The left front indicator of a delivery vehicle sits in a window in the curved nose, and this part closes the window from behind and carries the lamp. The window lies just above the seam between a lower and an upper panel, both painted ABS 3 mm thick. It is 60 mm high and tapers toward the rear, where it ends 72 mm ahead of the front axle. In front it is open as far as the vehicle's face, whose edge is 396 mm from the centreline. An amber lens is stuck on in front. The LED module has a 10 mm barrel with a 16 mm collar behind it, and belongs 200 mm ahead of the axle and 26 mm above the seam. Rain and sun reach it. 300 a year are needed.

The part has to follow the nose's double curve closely, or the bond lines to both panels would gape. So I form it from sheet, to the nose's own surface set 3.1 mm deeper: one panel thickness and a thin line of adhesive.

ABS, 3 mm thick, grows in the sun just as its neighbours do. The strip is 89 mm high. That laps 14 mm behind the lower panel and 15 mm behind the upper one, and it runs 20 mm past the window's rear tip, so it also ties the two panels together across the seam.

One drilled hole of 10.2 mm takes the LED's barrel from behind, and the collar is bonded to the back. A straight saw cut trims the rear edge, and the router cuts the other three; the panels hide them except at the front, where the part ends 2 mm short of the face. The sheet that backs the face is cut out round this part, and stops 397 mm from the centreline. A part that started at 400 would leave an upright slit 3 mm wide, which lets rain into the nose, and a strip only 83 mm high would leave gaps of 4 mm above and below that lead the water on. So the part starts at 398, and follows the cut-out with a joint of 1 mm in front, above and below. Its two front corners are rounded to 4.5 mm, as square ones would run 0.9 mm into the sheet's own rounded corners.

The joint isn't tight by itself. A bead of body sealant, about 135 mm long, must fill it from behind before the nose is fitted. The model still lacks this bead, and I ask the nose's designer to add it with its own assembly step.

CAD program (build123d, mm):

```python
"""Left corner lamp. x runs to the vehicle's left from its centreline, y rearward from the front axle, and z up; the seam lies at z = 577."""

import math
from functools import cache
from build123d import *

HALF_WIDTH = 520
WALL, SEAM, BOND = 3, 2, 0.1  # formed wall, gap between panels, and adhesive line, which is drawn at its thinnest
CARRIER_WALL = 2.5
ROUTED_R = 5.5
BEHIND = WALL + BOND  # depth of what is bonded to a panel's back
NOSE_END, BELT_Z, LIP_Z = 254, 577, 292
FASCIA_X, FENDER_END, TAIL_X, SKIRT_Z = 318, 209, 470, 180
FACE_X, FACE_Z, FACE_SPLIT, FACE_R = 396, (503, 1240), 734, (70, 48)  # the black face; corner radii below and above
COWL_SEAM = ((-300, 1191), (-178, 1191), (-50, 1280), (105, 1372), (180, 1402), (300, 1402))  # y, z
FRONT_ARCH, REAR_ARCH = (32, 240, 245), (1098, 198, 292)  # y, z, radius
SKIRT_EDGE = ((190, 409), (857, 501), (985, 462))  # the skirt's lower edge between the arches
FENDER_HEEL = 412
TRIM_PROUD = 4
FLARE_LAND = 24
FLARES = {"fender": (FRONT_ARCH, 511, 3, 50), "skirt": (REAR_ARCH, HALF_WIDTH, 0, 30)}  # the raised lip round an arch: x of its foot, its yaw, and how deep its flank runs
PEDESTAL_Z = 1503
NOSE = (
    (((110, -378, 255), (300, -370, 255), (435, -353, 255), (492, -300, 255), (499, -150, 255), (517, 40, 255), (521, 290, 255)),
     ((110, -378, 280), (300, -370, 280), (435, -353, 280), (492, -300, 280), (499, -150, 280), (517, 40, 280), (521, 290, 280)),
     ((110, -378, 328), (300, -370, 328), (433, -352, 332), (489, -299, 336), (498, -150, 345), (517, 40, 350), (521, 290, 350)),  # lip
     ((110, -347, 358), (300, -331, 372), (402, -302, 412), (455, -254, 425), (494, -140, 440), (517, 40, 450), (521, 290, 450)),  # root of the flare
     ((110, -353, 458), (295, -335, 458), (399, -306, 462), (446, -260, 470), (488, -140, 500), (515, 40, 520), (521, 290, 520)),  # chin crease
     ((110, -333, 500), (290, -317, 500), (402, -300, 505), (434, -270, 520), (477, -140, 565), (512, 40, 572), (521, 290, 572)),  # foot of the face
     ((110, -304, 820), (290, -288, 820), (404, -272, 820), (433, -244, 820), (475, -125, 850), (512, 50, 880), (521, 290, 900)),
     ((110, -233, 1247), (290, -219, 1245), (403, -205, 1228), (434, -176, 1200), (470, -62, 1282), (506, 88, 1370), (521, 290, 1408)),  # head of the face
     ((110, -221, 1277), (285, -207, 1274), (382, -190, 1264), (414, -158, 1264), (452, -42, 1350), (490, 112, 1457), (509, 290, 1457)),  # brow and shoulder
     ((55, -166, 1308), (118, -163, 1309), (160, -156, 1312), (178, -130, 1325), (198, -20, 1385), (192, 125, 1457), (168, 251, 1457)),  # pedestal's foot
     ((38, 40, 1462), (77, 40, 1471), (100, 36, 1480), (114, 51, 1480), (127, 99, 1482), (137, 170, 1489), (133, 246, 1484)),  # the scoop under the lidar
     ((35, 56, 1503), (70, 58, 1503), (92, 62, 1503), (105, 78, 1503), (112, 125, 1503), (114, 190, 1503), (108, 243, 1503)),  # pedestal's top
     ((30, 76, 1503), (60, 78, 1503), (78, 82, 1503), (88, 92, 1503), (93, 130, 1503), (95, 186, 1503), (90, 225, 1503))),
    (200, 200, 16, 16, 200, 200, 28), (0, 5, 12, 30, 8, 10, 200, 12, 26, 22, 8, 14, 0))
TAIL = (  # behind the rear wheels
    (((514, 150, 140), (514, 1464, 140), (200, 1490, 140)),
     ((514, 150, 165), (514, 1464, 165), (200, 1490, 165)),
     ((520, 150, 390), (520, 1466, 390), (200, 1492, 390)),
     ((520, 150, 590), (520, 1458, 590), (200, 1474, 590)),
     ((520, 150, 620), (520, 1458, 620), (200, 1474, 620))),
    (10, 55, 200), (0, 5, 60, 5, 0))
BUMPER_Z, BUMPER_END, BAND_X = (132, 217), -215, 370
BUMPER = (
    (((110, -385, 100), (300, -372, 100), (440, -355, 100), (497, -312, 100), (502, -170, 100)),
     ((110, -385, 120), (300, -372, 120), (440, -355, 120), (497, -312, 120), (502, -170, 120)),
     ((110, -380, 217), (300, -367, 217), (437, -349, 217), (491, -308, 217), (497, -175, 217)),
     ((90, -345, 217), (280, -333, 217), (420, -322, 217), (460, -295, 217), (462, -205, 217))),
    (200, 200, 30, 30, 10), (0, 5, 7, 0))
BAND = (  # the bumper's upper band, between the lidars
    (((110, -372, 190), (290, -361, 190), (362, -353, 190), (373, -290, 190)),
     ((110, -372, 320), (290, -361, 320), (362, -353, 320), (373, -290, 320))),
    (200, 200, 18, 5), (0, 0))
SILL = (  # rings along x, each a whole outline in y and z
    (((380, 295, 163), (380, 741, 177), (380, 817, 156), (380, 821, 272), (380, 700, 256), (380, 298, 230)),
     ((395, 295, 163), (395, 741, 177), (395, 817, 156), (395, 821, 272), (395, 700, 256), (395, 298, 230)),
     ((515, 305, 173), (515, 745, 188), (515, 808, 169), (515, 812, 256), (515, 745, 229), (515, 308, 211)),
     ((515, 320, 185), (515, 748, 200), (515, 794, 188), (515, 796, 232), (515, 748, 216), (515, 321, 199))),
    (10, 25, 12, 19, 25, 10), (0, 5, 9, 0))
STRIP_Z = 150
REAR_STRIP_Z = 196
DISPLAY_Z = 945
DISPLAY_LIT = (464, 152)
STATUS_X = {"Green": -344, "Yellow": -321, "Blue": -298}
STATUS_Z = 1160
STATUS_D = 18
BUTTON_AT = (177, 1157)
LAMP_X = 308
LAMP_Z = 620
LAMP_R = 104
LAMP_BAR = 28
CORNER_LAMP = ((-72, 578), (-172, 636), (-330, 636), (-330, 578))  # y, z
BOSS_HOLE = 24.5
SONAR_FRONT, SONAR_FENDER, SONAR_SKIRT, SONAR_REAR = (220, 400), (-185, 522), (645, 524), (220, 330)
FLAP_Y, FLAP_Z = (20, 172), (820, 1075)
POD_X = (457, 523)
POD_Y = 210
POD_W = 58
POD_Z = (1235, 1514)
LIDAR_D = 103
CORNER_LIDAR = (426, -286)
MAST_Y = 156
RISER_D = 160
TAIL_LAMP = (260, 470, 150, 44)  # x, z, width, height
REAR_INDICATOR = (385, TAIL_LAMP[1], 80, TAIL_LAMP[3])
TUBE = 40
CRADLE_X = 403
RIVET_NUT_HEAD = 1.5
COVER_X = CRADLE_X + TUBE / 2 + RIVET_NUT_HEAD
LOOM_X = 270
SHEET_T = 2
UP, DOWN, AHEAD, ASTERN = (0, 0, 1), (0, 0, -1), (0, -1, 0), (0, 1, 0)
SIDES = (1, -1)  # left, right
FAR = 2000


def aim(origin, z_dir, x_dir=None):
    """A place whose z axis points along z_dir."""
    z_dir = Vector(z_dir).normalized()
    x_dir = Vector(x_dir or ((1, 0, 0) if abs(z_dir.X) < 0.9 else (0, 1, 0)))
    return Plane(origin, (x_dir - z_dir * x_dir.dot(z_dir)).normalized(), z_dir).location


def polar(radius, angle):
    return radius * math.cos(math.radians(angle)), radius * math.sin(math.radians(angle))


def block(xs, ys, zs):
    """A box between two values on each axis."""
    xs, ys, zs = sorted(xs), sorted(ys), sorted(zs)
    return Solid.make_box(xs[1] - xs[0], ys[1] - ys[0], zs[1] - zs[0], Plane((xs[0], ys[0], zs[0])))


def outline(points, radius=0):
    """A face within a polygon, its corners rounded by one radius or by one each."""
    area = sum(a[0] * b[1] - a[1] * b[0] for a, b in zip(points, [*points[1:], points[0]]))
    face = Face(Wire.make_polygon(points if area > 0 else points[::-1]))
    for point, r in zip(points, radius if isinstance(radius, (tuple, list)) else [radius] * len(points)):
        if r:
            face = face.fillet_2d(r, [face.vertices().sort_by_distance(point)[0]])
    return face


def blended(lines, blends, closed):
    """Rounds the corners of parallel polylines alike, and gives each as a chain of parabolas by their control points."""
    count, chains = len(lines[0]), [[] for _ in lines]
    for k in range(count if closed else count - 1):
        j = (k + 1) % count
        length = sum((line[j] - line[k]).length for line in lines) / len(lines)
        a, b = min(blends[k] / length, 0.5), 1 - min(blends[j] / length, 0.5)
        stops = [a, (a + b) / 2, b] if b - a > 0.12 else [(a + b) / 2]
        for line, chain in zip(lines, chains):
            chain += [line[k] + (line[j] - line[k]) * t for t in stops + [1] * bool(blends[j])]
    return [chain + chain[:1] * closed for chain in chains]


def whole_rings(cage):
    """The cage's rings all round, with a blend for each point."""
    rings, blends = [[Vector(p) for p in ring] for ring in cage[0]], cage[1]
    if len({p.X for p in rings[0]}) == 1:
        return rings, blends
    return [ring + [Vector(-p.X, p.Y, p.Z) for p in ring[::-1]] for ring in rings], blends + blends[::-1]


def inset(rings, depth):
    """The rings moved inward, so that the surface lies deeper by depth everywhere."""
    moved = []
    for i, ring in enumerate(rings):
        moved.append([])
        for k, p in enumerate(ring):
            along = (p - ring[k - 1], ring[(k + 1) % len(ring)] - p)
            rising = [(rings[j][k] - p) * (j - i) for j in (i - 1, i + 1) if 0 <= j < len(rings)]
            normals = [a.cross(b).normalized() for a in along for b in rising]
            mean = sum(normals, Vector()).normalized()
            shift = mean * (len(normals) / sum(mean.dot(n) for n in normals))
            for n in normals * 4 if shift.length > 1.1 else ():  # at a corner, the place that is equally far from all its faces
                shift += n * (1 - n.dot(shift)) * 0.7
            moved[-1].append(p - shift * depth)
    return moved


@cache
def control_grid(cage, depth):
    rings, blends = whole_rings(cage)
    grid = blended(list(zip(*blended(rings, blends, True))), cage[2], False)
    moved = inset(list(zip(*grid[:-1])), depth)
    return [*zip(*moved)] + [[ring[0] for ring in moved]]


def patches(grid):
    return [[column[j:j + 3] for column in grid[i:i + 3]] for i in range(0, len(grid) - 1, 2) for j in range(0, len(grid[0]) - 1, 2)]


def solid_of(grid):
    ends = [Face(Wire([Edge.make_bezier(*(c[j] for c in grid[i:i + 3])) for i in range(0, len(grid) - 1, 2)])) for j in (0, -1)]
    return Solid(Shell([*map(Face.make_bezier_surface, patches(grid)), *ends])).fix()


@cache
def skin(cage, depth=0):
    """The smooth solid of a cage, its surface lying deeper by depth."""
    return solid_of(control_grid(cage, depth))


@cache
def on_skin(cage, start, way, depth=0, reach=2 * FAR):
    """The place where a line from outside first meets the skin; z points out of it, x lies level."""
    spans = list(zip(start, Vector(start) + Vector(way) * reach))
    near = [p for p in patches(control_grid(cage, depth))
            if all(min(v) <= max(span) and min(span) <= max(v) for v, span in zip(zip(*(q for row in p for q in row)), spans))]
    hits = [hit for p in near for hit in Face.make_bezier_surface(p).find_intersection_points(Axis(start, way))]
    point, normal = min(hits, key=lambda hit: hit[0].dot(Vector(way)))
    normal *= -math.copysign(1, normal.dot(Vector(way)))
    return aim(point, normal, Vector(UP).cross(normal))


def on_front(cage, x, z, depth=0):
    return on_skin(cage, (x, -FAR, z), ASTERN, depth)


def on_rear(cage, x, z, depth=0):
    return on_skin(cage, (x, FAR, z), AHEAD, depth)


def on_side(cage, side, y, z, depth=0):
    return on_skin(cage, (side * FAR, y, z), (-side, 0, 0), depth)


VIEWS = {"+X": (Plane.YZ, 1), "-X": (Plane.YZ, -1), "-Y": (Plane.XZ.offset(-200), 1), "+Y": (Plane.XZ, -1), "+Z": (Plane.XY, 1)}


def oval(at, size, play=0.5):
    return Pos(*at) * SlotOverall(size[0] + 2 * play, size[1] + 2 * play, mode=Mode.PRIVATE).face()


def disc(at, d):
    return Pos(*at) * Face(Wire.make_circle(d / 2))


def window(xs, ys, radius=0):
    return outline([(xs[0], ys[0]), (xs[1], ys[0]), (xs[1], ys[1]), (xs[0], ys[1])], radius)


def face_outline(grow):
    low, high = (r + grow for r in FACE_R)
    return window((-FACE_X - grow, FACE_X + grow), (FACE_Z[0] - grow, FACE_Z[1] + grow), (low, low, high, high))


def round_face():
    return window((-500, 500), (450, 1300)) - face_outline(0)


def lamp_outline(grow, tip=0):
    """The headlamp's triangle, one tip toward +x unless turned."""
    return outline([polar(LAMP_R + 2 * grow, tip + a) for a in (0, 120, 240)], max(16 + grow, 3 if grow > -LAMP_BAR - 1 else 2))


def lamp_openings():
    return [Pos(s * LAMP_X, LAMP_Z) * lamp_outline(5.5, 90 + 90 * s) for s in SIDES]


def display_opening(grow):  # its corners take the router's radius
    w, h = (v / 2 + grow for v in DISPLAY_LIT)
    return window((-w, w), (DISPLAY_Z - h, DISPLAY_Z + h), ROUTED_R)


def beside_seam(way, width=SEAM):
    """All that lies above (1) or below (-1) the cowl's seam."""
    line = [(y, z + way * -width / 2) for y, z in COWL_SEAM]
    return outline(line + [(line[-1][0], 1300 + way * 300), (line[0][0], 1300 + way * 300)], (0, 20, 600, 300, 100, 0, 0, 0))


def flap_opening():
    return window((FLAP_Y[0] - SEAM - 1, FLAP_Y[1] + SEAM), (FLAP_Z[0] - SEAM, FLAP_Z[1] + SEAM), ROUTED_R)


def riser_screws():
    return [polar(RISER_D / 2 - 16, a) for a in (45, 135, 225, 315)]


def bumper_screws():
    return [(s * x, y) for s in SIDES for x, y in ((150, -320), (320, -330))]


def pod_notch(side):
    return window((side * (POD_X[0] - 1.5), side * 600), (POD_Y - POD_W / 2 - 1.5, POD_Y + POD_W / 2 + 1.5), (13.5, 0, 0, 13.5))


def pod_slot():
    return oval((0, 0), (600, POD_W), 1.5).rotate(Axis.Z, 90).moved(Pos(POD_Y, POD_Z[0] + 300))


@cache
def panel_plan(name):
    """A panel's cage, depth under the skin, pull, the box that it is sawn to, and what the router takes out in each view."""
    gap, arch = SEAM / 2, lambda a: disc(a[:2], 2 * a[2])
    outer = (FACE_X + SEAM, 600)
    if name == "cowl":
        return NOSE, 0, "+Z", ((-600, 600), (-400, NOSE_END), (COWL_SEAM[0][1] + gap, 1600)), {
            "-Y": [face_outline(SEAM)], "+X": [beside_seam(-1)], "-X": [beside_seam(-1)], "+Z": [*map(pod_notch, SIDES)]}
    if name == "nose side":
        lamp = outline([(CORNER_LAMP[0][0] + 30, BELT_Z - 16), *CORNER_LAMP[1:3], (-330, BELT_Z - 16)], (0, 20, 0, 0))
        return NOSE, 0, "+X", (outer, (-400, NOSE_END), (BELT_Z + gap, 1500)), {
            "+X": [beside_seam(1), pod_slot(), lamp, flap_opening()]}
    if name == "flap":  # sawn, so its corners are square
        return NOSE, 0, "+X", ((480, 600), FLAP_Y, FLAP_Z), {}
    if name == "corner lamp":  # follows the face carrier's cut-out with a joint of 1, which takes sealant
        edge = window(outer, (BELT_Z - 15, 651), (ROUTED_R - 1, 0, 0, ROUTED_R - 1))
        return NOSE, BEHIND, "+X", ((FACE_X, 600), (-400, CORNER_LAMP[0][0] + 20), (BELT_Z - 16, 652)), {
            "-Y": [window((300, 700), (500, 700)) - edge]}
    if name == "fender":
        return NOSE, 0, "+X", ((FASCIA_X + gap, 600), (-400, FENDER_END), (LIP_Z, BELT_Z - gap)), {
            "+X": [arch(FRONT_ARCH), window((100, 300), (200, FENDER_HEEL))], "-Y": [face_outline(SEAM)]}
    if name == "fascia":
        return NOSE, 0, "-Y", ((-FASCIA_X + gap, FASCIA_X - gap), (-400, -200), (LIP_Z, FACE_Z[0] - SEAM)), {}
    if name == "upper face":
        return NOSE, 0, "-Y", ((-FACE_X, FACE_X), (-400, -100), (FACE_SPLIT + gap, FACE_Z[1])), {"-Y": [round_face()]}
    if name == "lower face":
        return NOSE, 0, "-Y", ((-FACE_X, FACE_X), (-400, -100), (FACE_Z[0], FACE_SPLIT - gap)), {"-Y": [round_face(), *lamp_openings()]}
    if name == "face carrier":  # laps behind all the nose's panels and ties them together
        return NOSE, BEHIND, "-Y", ((-FACE_X - 20, FACE_X + 20), (-400, -182), (FACE_Z[0] - 24, FACE_Z[1] + 16)), {
            "-Y": [display_opening(3), *lamp_openings(), *(window((s * (FACE_X + 1), s * 500), (BELT_Z - 16, 652), (ROUTED_R, 0, 0, ROUTED_R)) for s in SIDES)]}
    if name == "skirt":
        return TAIL, 0, "+X", ((TAIL_X + gap, 600), (FENDER_END + SEAM, 1600), (SKIRT_Z, BELT_Z - gap)), {
            "+X": [arch(REAR_ARCH), outline([*SKIRT_EDGE, (SKIRT_EDGE[-1][0], 100), (SKIRT_EDGE[0][0], 100)], (0, 40, 0, 0, 0))]}
    if name == "rear fascia":
        return TAIL, 0, "+Y", ((-TAIL_X + gap, TAIL_X - gap), (1400, 1600), (SKIRT_Z, BELT_Z - gap)), {}
    if name == "bumper":
        room = outline([(-462, -100), (-462, -250), (-360, -250), (-340, -306), (340, -306), (360, -250), (462, -250), (462, -100)], (0, 10, 10, 10, 10, 10, 10, 0))
        return BUMPER, 0, "+Z", ((-600, 600), (-400, BUMPER_END), (BUMPER_Z[0], 300)), {
            "+Z": [room, *(disc((s * CORNER_LIDAR[0], CORNER_LIDAR[1]), LIDAR_D + 2) for s in SIDES)]}
    if name == "bumper band":
        return BAND, 0, "-Y", ((-BAND_X, BAND_X), (-400, -318), (BUMPER_Z[1] + 1, LIP_Z - 1)), {}
    if name == "sill blade":
        return SILL, 0, "+X", ((COVER_X + SHEET_T + BOND, 600), (200, 900), (100, 300)), {}


def corner_led_place(side):
    return on_side(NOSE, side, -200, BELT_Z + 26, BEHIND + WALL)


def status_place(x):
    return on_front(NOSE, x, STATUS_Z, BEHIND + CARRIER_WALL)


def panel_holes(name):
    """The holes that are drilled in a panel, each as its place on the outer face and its diameter."""
    if name == "cowl":
        return [(Pos(x, MAST_Y + y, PEDESTAL_Z), d) for points, d in (([(0, 0)], BOSS_HOLE), (riser_screws(), 10)) for x, y in points]
    if name == "nose side":
        return [(on_side(NOSE, 1, *BUTTON_AT), BOSS_HOLE)]
    if name == "face carrier":
        return [(status_place(x) * Pos(0, 0, CARRIER_WALL), STATUS_D + 0.5) for x in STATUS_X.values()]
    if name == "corner lamp":
        return [(corner_led_place(1) * Pos(0, 0, WALL), 10.2)]
    if name == "fender":
        return [(on_side(NOSE, 1, *SONAR_FENDER), BOSS_HOLE)]
    if name == "fascia":
        return [(on_front(NOSE, s * SONAR_FRONT[0], SONAR_FRONT[1]), BOSS_HOLE) for s in SIDES]
    if name == "skirt":
        return [(on_side(TAIL, 1, *SONAR_SKIRT), BOSS_HOLE)]
    if name == "rear fascia":
        return [(on_rear(TAIL, LOOM_X, REAR_STRIP_Z), 8), *((on_rear(TAIL, s * x, z), BOSS_HOLE) for s in SIDES for x, z in (SONAR_REAR, TAIL_LAMP[:2], REAR_INDICATOR[:2]))]
    if name == "bumper":
        return [(on_front(BUMPER, LOOM_X, STRIP_Z), 8), *((Pos(*point, BUMPER_Z[1]), 7) for point in bumper_screws())]
    return []


def panel_wall(name):
    return CARRIER_WALL if name == "face carrier" else WALL


def flare(name, deeper):
    """The raised lip round a wheel arch: a flat land with a flank of 45 degrees."""
    (y, z, radius), x, yaw, high = FLARES[name]
    edge = radius + FLARE_LAND - deeper * math.tan(math.pi / 8)
    with BuildPart() as lip:
        with BuildSketch(Plane.XZ):
            add(outline([(0, -deeper), (edge, -deeper), (edge + high, -deeper - high), (0, -deeper - high)], (0, 8 - deeper, 0, 0)))
        revolve(axis=Axis.Z)
    return aim((x + TRIM_PROUD, y, z), (*polar(1, -yaw), 0), DOWN) * lip.part


@cache
def panel_solid(name, deeper):
    """All that lies behind a panel's outer face, or behind one that much deeper."""
    cage, depth = panel_plan(name)[:2]
    return skin(cage, depth + deeper) + flare(name, deeper) if name in FLARES else skin(cage, depth + deeper)


def formed(name):
    """A vacuum-formed panel: the wall under the skin, sawn to its box, routed to its outlines and drilled."""
    box, trims = panel_plan(name)[3:]
    with BuildPart() as panel:
        add(panel_solid(name, 0) & block(*box))
        add(panel_solid(name, panel_wall(name)), mode=Mode.SUBTRACT)
        for view, faces in trims.items():
            plane, way = VIEWS[view]
            for face in faces:
                extrude(plane * face, amount=FAR, dir=plane.z_dir * way, mode=Mode.SUBTRACT, clean=False)
        for place, d in panel_holes(name):
            with Locations(place):
                Cylinder(d / 2, 4 * WALL, mode=Mode.SUBTRACT)
    return panel.part


@cache
def make_left_corner_lamp():
    return formed("corner lamp")


result = make_left_corner_lamp()
```
